- A loose bar that closes the magnetic circuit of a 50 Hz induction heater through bearings too small for its main yoke. Bores start at 60 mm, and the ring hangs on the bar.
- Datum: the middle of the bare pole's face. The coil's pole is level with it, 355 mm away. Both faces are ground, 70 × 70 mm.
- The open main slide leaves its handle across the bare pole: a 20 mm round bar, its axis 43.5 mm above the datum and 12 mm toward the coil. The yoke must slip under it, between rails 70 mm apart.
- The coil has 264 turns. The control can lower its 400 V.
- One fitter places it by hand, with 100 N at most.
- Stored beside the base in a bay 404 mm long, 44 mm wide and 60 mm high.
- One per machine, 400 a year.

A 40 mm square bar measures 57 mm across corners and passes a 60 mm bore with 3 mm to spare. It is a bonded stack of 0.5 mm electrical steel, because solid steel would heat up by eddy currents in the alternating field. The underside is ground, to keep the air gap at the poles small, and the stack is painted.

The handle leaves only 33.5 mm above the pole, less than the bar's height. One end is therefore mitred, from 40 down to 15 mm over the last 40 mm.

The length is 400 mm. With its plain end flush with the coil pole's outer edge, the bar covers 45 mm of the bare pole. That is 1,800 mm², more than its own 1,600 mm² section, and it has full height before it leaves the pole.

At 1.45 T its 0.00154 m² of steel allows 4.44 × 50 × 264 × 0.00154 × 1.45 = 131 V, so the control must hold the voltage down. The bar weighs about 4.7 kg, or 46 N.

The model, in build123d:

```python
"""Small yoke. For bores from 60 mm. Its mitred end, at +x, goes under the open slide's handle, onto the bare pole.
The origin is the middle of the ground underside, with z up; in use it lies 190 mm from the middle of the bare pole, toward the coil."""

from build123d import *

SMALL_YOKE, SMALL_YOKE_LENGTH, SMALL_YOKE_MITRE = 40, 400, (40, 25)


def outline(points):
    """A polygon whose face looks up, whichever way its corners run."""
    points = list(points)
    area = sum(a[0] * b[1] - b[0] * a[1] for a, b in zip(points, points[1:] + points[:1]))
    return Face(Wire.make_polygon(points if area > 0 else points[::-1]))


half, (run, drop) = SMALL_YOKE_LENGTH / 2, SMALL_YOKE_MITRE
with BuildPart() as yoke:
    with BuildSketch(Plane.XZ):
        add(outline([(-half, 0), (half, 0), (half, SMALL_YOKE - drop), (half - run, SMALL_YOKE), (-half, SMALL_YOKE)]))
    extrude(amount=SMALL_YOKE / 2, both=True)

result = yoke.part
```
